A small servo motor turns a robot's forearm through a pair of spur gears, and this is the driving one.

Measured from the motor's face, the shaft is Ø14 with a 5 mm key. It has a shoulder at 5, ends at 30 and carries an M5 thread in its end. The mating gear has 70 teeth, module 1.5, 20°. Its teeth lie between 30 and 42, and its axis is 69.75 away. The pinion goes in with the motor, through a Ø50 bore.

It passes 3.7 N m at peak and runs at up to 6200 rpm, in grease, in both directions. Total play at the pitch circle: under 0.1 mm. Our shop has no tooth grinder. We need 400 a year.

The gear begins where the shaft ends, so the pinion has to reach past it. A plain Ø26 hub, 24 long, sits on the shaft's shoulder and carries the teeth out to between 29 and 43. They overlap the gear by 1 mm at each side, which absorbs errors in position.

Centre distance gives 2 × 69.75 / 1.5 − 70 = 23 teeth. The tip circle is 37.5 and passes the Ø50 bore. Between keyway and tooth root 5.7 mm of steel remain.

At 11 m/s the teeth must run true, and they can't be ground after hardening. They are therefore finish-hobbed in 42CrMo4 at 30 HRC, on a bore that is ground first. Peak tooth force is 3.7/0.01725 = 215 N, and the contact stress 475 × √(215/(12 × 34.5) × 1.33) = 395 MPa before dynamic load.

The keyway is broached right through. The bore stays open at the far end, so a long M5 screw and a washer pull the pinion against the shoulder.

The model, in build123d:

```python
"""J4 pinion, for the joint that turns the forearm. z = 0 bears on the shaft's shoulder, 5 mm from the motor's face, and z rises away from the motor."""

import math
from functools import cache
from typing import NamedTuple
from build123d import *

EDGE = 0.5


def polar(r, degrees):
    return r * math.cos(math.radians(degrees)), r * math.sin(math.radians(degrees))


def grid(w, h, u=0, v=0):
    return [(u + a * w / 2, v + b * h / 2) for a, b in ((1, 1), (-1, 1), (-1, -1), (1, -1))]


class Motor(NamedTuple):
    frame: int
    length: int
    cap: int
    flange: int
    pilot: int
    circle: int
    screw: int
    shaft: int
    shaft_length: int
    key: int
    end_screw: int
    pilot_t: int
    socket: int


SMALL_MOTOR = Motor(60, 125, 0, 8, 50, 70, 5, 14, 30, 5, 5, 3, 64)
J4_MODULE = 1.5
J4_PINION = 23
BACKLASH = 0.04  # off the teeth of pinion and gear alike, which gives the pair 0.08 of play at the pitch circle


def outline(points, plane=Plane.XY):
    """A face through corners (u, v), or (u, v, radius) where they are rounded."""
    corners = []
    for k, p in enumerate(points):
        here, before, after = (Vector(q[0], q[1]) for q in (p, points[k - 1], points[(k + 1) % len(points)]))
        if len(p) < 3 or not p[2]:
            corners.append([here])
            continue
        a, b = (before - here).normalized(), (after - here).normalized()
        half = math.radians(a.get_angle(b)) / 2
        reach = p[2] / math.tan(half)
        corners.append([here + a * reach, here + (a + b).normalized() * (p[2] / math.sin(half) - p[2]), here + b * reach])
    edges = []
    for corner, following in zip(corners, corners[1:] + corners[:1]):
        if len(corner) == 3:
            edges.append(Edge.make_three_point_arc(*corner))
        if (following[0] - corner[-1]).length > 1e-6:
            edges.append(Edge.make_line(corner[-1], following[0]))
    face = Face(Wire(edges))
    return plane * (face if face.normal_at().Z > 0 else -face)


def oblong(w, h, r, plane, u=0, v=0):
    return outline([(*p, r) for p in grid(w, h, u, v)], plane)


def lathe(points, plane=Plane.XY, mode=Mode.ADD):
    """Revolves corners (radius, height) about the plane's normal."""
    section = outline(points, Plane(plane.origin, x_dir=plane.x_dir, z_dir=-plane.y_dir))
    return revolve(section, Axis(plane.origin, plane.z_dir), mode=mode)


KEY_SEAT = {6: 2.8, 5: 2.3}  # depth of the keyway in the hub, DIN 6885


def keyway(motor, start, end):
    r = motor.shaft / 2
    extrude(oblong(r + KEY_SEAT[motor.key], motor.key, 0, Plane.XY.offset(start), (r + KEY_SEAT[motor.key]) / 2), end - start, mode=Mode.SUBTRACT)


def tooth_gaps(module, teeth, start, end):
    """Cuts involute gaps of 20 degrees, with a tooth on the x axis."""
    pitch_r = module * teeth / 2
    base, root, out = pitch_r * math.cos(math.radians(20)), pitch_r - 1.25 * module, pitch_r + 1.1 * module

    def flank(r, side):
        involute = lambda radius: math.tan(a := math.acos(min(base / radius, 1))) - a
        half = (math.pi * module / 2 + BACKLASH) / (2 * pitch_r) + involute(r) - involute(pitch_r)
        return polar(r, 180 / teeth + side * math.degrees(half))

    low = max(base, root + 0.2 * module)
    with BuildSketch(Plane.XY.offset(start)) as gap:
        with BuildLine():
            for side in (-1, 1):
                Spline([flank(low + (out - low) * k / 4, side) for k in range(5)])
            Polyline(flank(low, -1), flank(root, -1), flank(root, 1), flank(low, 1))
            Line(flank(out, -1), flank(out, 1))
        make_face()
    cutter = extrude(gap.sketch, end - start, dir=(0, 0, 1), mode=Mode.PRIVATE)
    add([Rot(0, 0, k * 360 / teeth) * cutter for k in range(teeth)], mode=Mode.SUBTRACT, clean=False)


class Turned(NamedTuple):
    """A piece for the lathe: steps (diameter, from z, to z) outside and inside, in rising z. Each free corner is chamfered; nose is a cone (a side, long) at the high end instead,
    and root a radius at the foot of the last step."""
    outside: list
    inside: list = []
    nose: tuple = ()
    root: float = 0

    @staticmethod
    def side(steps, sign, edge=EDGE):
        corners = []
        for k, (d, start, end) in enumerate(steps):
            r = d / 2
            free = [not 0 <= n < len(steps) or sign * (d - steps[n][0]) > 2 * edge for n in (k - 1, k + 1)]
            corners += [(r - sign * edge, start), (r, start + edge)] if free[0] else [(r, start)]
            corners += [(r, end - edge), (r - sign * edge, end)] if free[1] else [(r, end)]
        return corners

    def corners(self):
        """Outside and inside, each from the low end to the high end."""
        outside, (d, _, end) = self.side(self.outside, 1), self.outside[-1]
        if self.nose:
            outside[-2:] = [(d / 2, end - self.nose[1]), (d / 2 - self.nose[0], end)]
        if self.root:
            outside[-3] = (*outside[-3], self.root)
        return outside, self.side(self.inside, -1)

    def build(self):
        outside, inside = self.corners()
        lathe(outside + (inside[::-1] or [(0, outside[-1][1]), (0, outside[0][1])]))


def tip(module, teeth):
    return module * (teeth + 2)


J4_PINION_BLANK = Turned([(26, 0, 24), (tip(J4_MODULE, J4_PINION), 24, 38)], [(SMALL_MOTOR.shaft, 0, 38)])


@cache
def make_j4_pinion():
    with BuildPart() as pinion:
        J4_PINION_BLANK.build()
        keyway(SMALL_MOTOR, *J4_PINION_BLANK.inside[0][1:])
        tooth_gaps(J4_MODULE, J4_PINION, *J4_PINION_BLANK.outside[1][1:])
    return pinion.part


result = make_j4_pinion()
```
